To notice a stair, a floor robot shines an infrared lamp down and watches the spot with a receiver; each sits in its own black cell and needs a clear cover that also aims it. The two cells' axes are 7.4 mm apart and vertical, with a wall between them. A cell is 6.2 long and 6.8 wide, with the two corners away from that wall rounded to 2.5. It is 9 deep, from a ledge 20.5 above the floor up to the circuit board that shuts it; below the ledge is a 4.9 mm hole. Lamp and receiver hang from the board and are no more than 4 across. Both beams should meet at floor level. Dust and wet floors lie below. With eight to a robot, 800,000 are needed a year.

Each beam starts 3.7 mm off the middle and must cross it some 21 mm lower, so it has to turn by atan(3.7/21) = 10 degrees. Tilting the lamps would need skewed cells. A wedge in the cover's floor does it with upright ones: clear polycarbonate, of index about 1.58, turns light by 0.58 times the wedge angle, so 17 degrees are enough.

The cover is a moulded cup. Its floor is 1.5 thick in the middle, with the thick side toward the partner, as light bends that way. A 4.3 mm bore takes the lamp or receiver.

A lens put in backward would throw its beam outward. Two corners are therefore rounded to 2.4 and two left square, so it fits the cell one way only. The same lens serves lamp and receiver, turned by half a turn.

It is 8.8 high, 0.2 short of the board, so the board seats on the cell and no glue is needed.

CAD program (build123d, mm):

```python
"""Cliff lens. A cup round a lamp or a receiver, shut in by the board. Its floor is a wedge that turns the beam 10 degrees, so that the two cross on the ground."""

from math import radians, tan
from build123d import *

DRAFT = 1
CLIFF_Z = 29.5
LENS_Z = 20.5
LENS_L = 6
LENS_W = 6.6
LENS_BORE = 4.3
LENS_WEDGE = 17
LENS_TOP = CLIFF_Z - 0.2  # the board seats on the cell, not on the lens


def outline(*corners):
    """A polygon through (u, v) or (u, v, radius)."""
    area = sum(a[0] * b[1] - b[0] * a[1] for a, b in zip(corners, corners[1:] + corners[:1]))
    with BuildSketch() as sketch:
        Polygon(*[c[:2] for c in corners][:: 1 if area > 0 else -1], align=None)
        for u, v, radius in (c for c in corners if len(c) == 3):
            fillet(sketch.vertices().sort_by_distance((u, v, 0))[0], radius)
    return sketch.sketch


def discs(d, *centres):
    with BuildSketch() as sketch, Locations(*(centres or [(0, 0)])):
        Circle(d / 2)
    return sketch.sketch


def prism(sketch, start, end, draft=DRAFT, along="z", radius=0):
    """The sketch, true at start and drafted toward end, where its edge has the radius. It is drawn in (x, y), (x, z) or (y, z)."""
    plane, sign = {"x": (Plane.YZ, 1), "y": (Plane.XZ, -1), "z": (Plane.XY, 1)}[along]
    with BuildPart() as block:
        extrude(sketch, abs(end - start), dir=(0, 0, 1), taper=draft, clean=False)
        if radius:
            fillet(block.edges().group_by(Axis.Z)[-1], radius)
    solid = block.part if sign * (end - start) > 0 else block.part.mirror(Plane.XY)
    return plane.offset(sign * start).location * solid


def lens_body(grow=0):
    """A cliff lens in its cell: round at the corners away from the septum, so that it goes in one way round only."""
    plan = lambda u, v: outline((-u, -v), (u, -v, u - 0.6), (u, v, u - 0.6), (-u, v))
    with BuildPart() as body:
        loft([Plane.XY.offset(z) * plan(LENS_L / 2 + grow - inset, LENS_W / 2 + grow - inset) for z, inset in ((LENS_Z, 0.1), (CLIFF_Z, 0))], ruled=True)
    return body.part


floor, rise = LENS_Z + 1.5, 3 * tan(radians(LENS_WEDGE))
wedge = outline((-3, floor + rise), (3, floor - rise), (3, CLIFF_Z), (-3, CLIFF_Z))
with BuildPart() as lens:
    add(lens_body())
    split(bisect_by=Plane.XY.offset(LENS_TOP), keep=Keep.BOTTOM)
    add(prism(discs(LENS_BORE), CLIFF_Z, LENS_Z) & prism(wedge, -3, 3, 0, "y"), mode=Mode.SUBTRACT)

result = lens.part
```
